- Clear, removable front of a bus reversing lamp.
- Heights are from its foot; "down" is on the bus.
- Light: 80 cd or more straight back, 300 cd at most, spread sideways. The 21 cd filament is on the axis at +7.0. The bulb, 25.4 mm across, reaches +18.5 and needs 8 mm of air.
- Room: up to +35.
- The foot presses on foam inside a lip of 176.7 mm bore, 1.6 mm thick and 2 mm high. An 11 mm gap at the bottom sets which way round it goes.
- Fixing: four 8 mm screw heads stop at +3.5 on 5.6 mm sleeves, at 45° on a 160 mm circle.
- Four vehicle screws, heads to 12.5 mm, at top, bottom and sides on a 156 mm circle, stay behind when it lifts off.
- -40 to +40 °C, sun and spray; lit 10 minutes at a time. Condensation must drain.
- 60,000 a year.

Sun and clarity favour acrylic, injection moulded. It sags at about 95 °C, so the dome stands 30 mm high and keeps 8.5 mm off the longest bulb; the temperature must be tested.

The filament is so close that rings can refract only the central light to the axis. Behind the outer 22 of 24 rings stand reflecting prisms, each flank angled for the filament's place. Flutes 4.5 mm wide spread the beam sideways.

Four open wells, 13.3 mm wide at the foot and about 13 mm at the mouth, clear the vehicle's screw heads. The smaller screws hold a web 3.5 mm thick, level with the sleeves, so they cannot crush it. Its holes are 6.4 mm: 0.4 mm of play a side, against 80 × 0.00007 × 60 = 0.34 mm of shrinkage in the cold.

A key 10.2 mm wide fits the lip's gap. Beside it, two notches, 4 × 3 mm, drain and vent the lamp. Skirt and wells have draft.

CAD program (build123d, mm):

```python
"""Lens."""

from math import asin, atan2, pi, radians, sin, sqrt, tan
from build123d import *

UP = (Align.CENTER, Align.CENTER, Align.MIN)
LAMP_D = 180
MOUNT_PCD = 156
SCREW_PCD, SCREW_TURN = 160, 45
DRAFT = 1
LENS_H, LENS_FOOT_D, LENS_TOP_D, LENS_EDGE_R, DOME_R = 30, 175.5, 173, 1, 320
LENS_WALL, SKIRT_WALL = 2.5, 3
SPOT_T, SPOT_RISE, SPOT_BEVEL = 3, 0.3, 0.8  # the spot is hollowed, to stand 8 clear of the longest bulb (50.8)
SPOT_D, RINGS, RING_PITCH = 13, 24, 3.2
RING_H, RING_ROOT, RING_SLOPE, RISER_LEAN = 1.7, 0.1, 55, 0.2
PRISM_H, FIRST_PRISM, INDEX = 1.2, 2, 1.49  # the inner rings only refract; the others have a reflecting prism behind them
PRISM_AIM = 0.1  # the share of the dome's slope that a prism allows for; the rest fans the beam out, to keep it under 300 cd
FLUTE_W, FLUTES = 4.5, 39
FLUTE_H = 1
MOUNT_WELL_D, MOUNT_COLLAR_D = 13.3, 19  # the well narrows to 13 at its mouth, which passes a 1/4-inch pan head
SCREW_WELL_D, SCREW_COLLAR_D = 9.6, 15
SCREW_SEAT, SEAT_R, LENS_PLAY = 3.5, 0.5, 0.4  # play a side at sleeves and key, so that the acrylic can grow with heat
PANEL_R = 76
KEY_W = 11  # a gap in the base's lip, at the bottom; the lens's key lies in it, and water leaves under the key
KEY_H, DRAIN_W, DRAIN_H, DRAIN_SPAN = 2.5, 4, 3, 18  # two notches in the foot, beside the lowest boss, drain and vent the lamp
CUP_DEPTH = 39
SLEEVE_D = 5.6
GASKET_SQUEEZED = 2
STRAP_T = 0.5
SOCKET_T = 0.5
SPRING_FITTED = 6.5
WASHER_T = 1
CONTACT_SINK = 0.8
CONTACT_H = 1
PIN_D = 2
PIN_Z = 6.5
LIGHT_CENTRE = 31.8
LEDGE_Z = 50
LENS_Z = LEDGE_Z + GASKET_SQUEEZED
SOCKET_Z = LEDGE_Z - CUP_DEPTH + STRAP_T
SPRING_Z = SOCKET_Z + SOCKET_T
WASHER_Z = SPRING_Z + SPRING_FITTED
CONTACT_Z = WASHER_Z + WASHER_T - CONTACT_SINK
BULB_Z = CONTACT_Z + CONTACT_H
FILAMENT_Z = PIN_Z + PIN_D / 2 + LIGHT_CENTRE


def mount_places():
    return PolarLocations(MOUNT_PCD / 2, 4)


def screw_places():
    return PolarLocations(SCREW_PCD / 2, 4, SCREW_TURN)


def drain_places():
    return [Pos((SKIRT_WALL - LENS_FOOT_D) / 2, side * DRAIN_SPAN / 2) for side in (1, -1)]


def dome(r, over=0):
    """The point at radius r on the lens's smooth face, or so far over it."""
    return r, LENS_H - RING_H - DOME_R + sqrt(DOME_R**2 - r**2) + over


def prism(r):
    """Root, tip and outer root of a prism inside the lens. The filament's light enters its riser, and its flank reflects it along the axis."""
    tip = dome(r + RISER_LEAN, -LENS_WALL - PRISM_H)
    rise = atan2(LENS_Z + tip[1] - BULB_Z - FILAMENT_Z, r)
    flank = (pi / 2 - asin(sin(rise) / INDEX)) / 2 - PRISM_AIM * asin(r / DOME_R)
    return dome(r, -LENS_WALL), tip, dome(tip[0] + PRISM_H * tan(flank), -LENS_WALL)


foot, top, spot = LENS_FOOT_D / 2, LENS_TOP_D / 2, SPOT_D / 2
roots = [spot + i * RING_PITCH for i in range(RINGS + 1)]
teeth = [point for r in roots[:-1] for point in (dome(r, RING_ROOT), dome(r + RISER_LEAN, (RING_PITCH - RISER_LEAN) * tan(radians(RING_SLOPE))))]
valleys = [dome((i - FLUTES / 2) * FLUTE_W, RING_H - FLUTE_H) for i in range(FLUTES + 1)]
with BuildPart() as flutes:
    with BuildSketch(Plane.YZ):
        with BuildLine():
            for left, right in zip(valleys, valleys[1:]):
                ThreePointArc(left, dome(left[0] + FLUTE_W / 2, RING_H), right)
            Polyline(valleys[-1], (valleys[-1][0], -LENS_H), (valleys[0][0], -LENS_H), valleys[0])
        make_face()
    revolve(axis=Axis((0, 0, LENS_H - RING_H - DOME_R), (0, 1, 0)))
with BuildPart() as rings:
    with BuildSketch(Plane.XZ):
        Polygon(*teeth, dome(roots[-1], -RING_ROOT), (roots[-1], 0), (spot, 0), align=None)
    revolve(axis=Axis.Z)
    with BuildSketch():  # smooth collars and the plain panel
        with mount_places():
            Circle(MOUNT_COLLAR_D / 2)
        with screw_places():
            Circle(SCREW_COLLAR_D / 2)
        SlotArc(CenterArc((0, 0), (PANEL_R + top) / 2, 180 - SCREW_TURN, 2 * SCREW_TURN), top - PANEL_R)
    extrude(amount=LENS_H, mode=Mode.SUBTRACT)
    add(flutes.part, mode=Mode.INTERSECT)
with BuildPart() as room:
    with BuildSketch(Plane.XZ):
        prisms = [point for r in roots[FIRST_PRISM:-1] for point in prism(r)]
        Polygon((0, 0), (0, LENS_H - SPOT_T), (spot - SPOT_BEVEL, LENS_H - SPOT_T), dome(spot + SPOT_BEVEL, -LENS_WALL), *prisms,
                dome(top - SKIRT_WALL, -LENS_WALL), (foot - SKIRT_WALL, 0), align=None)
    revolve(axis=Axis.Z)
    with BuildSketch(Plane.XY.offset(LENS_H)):  # bosses round the wells
        with mount_places():
            Circle(MOUNT_COLLAR_D / 2)
        with screw_places():
            Circle(SCREW_COLLAR_D / 2)
    extrude(amount=-LENS_H, taper=DRAFT, mode=Mode.SUBTRACT)
with BuildPart() as lens:
    with BuildSketch(Plane.XZ) as section:  # centre spot, dome and skirt
        with BuildLine():
            crown = TangentArc((0, LENS_H), (spot - SPOT_BEVEL, LENS_H - SPOT_RISE), tangent=(1, 0))
            bevel = Line(crown @ 1, dome(spot + SPOT_BEVEL))
            RadiusArc(bevel @ 1, dome(top), DOME_R)
            Polyline(dome(top), (foot, 0), (0, 0), crown @ 0)
        make_face()
        fillet(section.vertices().sort_by_distance(dome(top))[0], LENS_EDGE_R)
    revolve(axis=Axis.Z)
    with Locations((-foot, 0)):  # key
        Box(2 * (LAMP_D / 2 - foot - LENS_PLAY), KEY_W - 2 * LENS_PLAY, KEY_H, align=UP)
    with BuildSketch(), mount_places():  # the mounting screws' heads pass right through
        Circle(MOUNT_WELL_D / 2)
    extrude(amount=LENS_H, taper=DRAFT / 2, mode=Mode.SUBTRACT)
    with BuildSketch(Plane.XY.offset(SCREW_SEAT)), screw_places():
        Circle(SCREW_WELL_D / 2)
    extrude(amount=LENS_H, taper=-DRAFT, mode=Mode.SUBTRACT)
    fillet(lens.edges().filter_by_position(Axis.Z, SCREW_SEAT - 0.1, SCREW_SEAT + 0.1), SEAT_R)
    with screw_places():
        Hole(SLEEVE_D / 2 + LENS_PLAY)
    with Locations(drain_places()):
        Box(2 * SKIRT_WALL, DRAIN_W, DRAIN_H, align=UP, mode=Mode.SUBTRACT)
    add(rings.part)
    add(room.part, mode=Mode.SUBTRACT)

result = lens.part
```
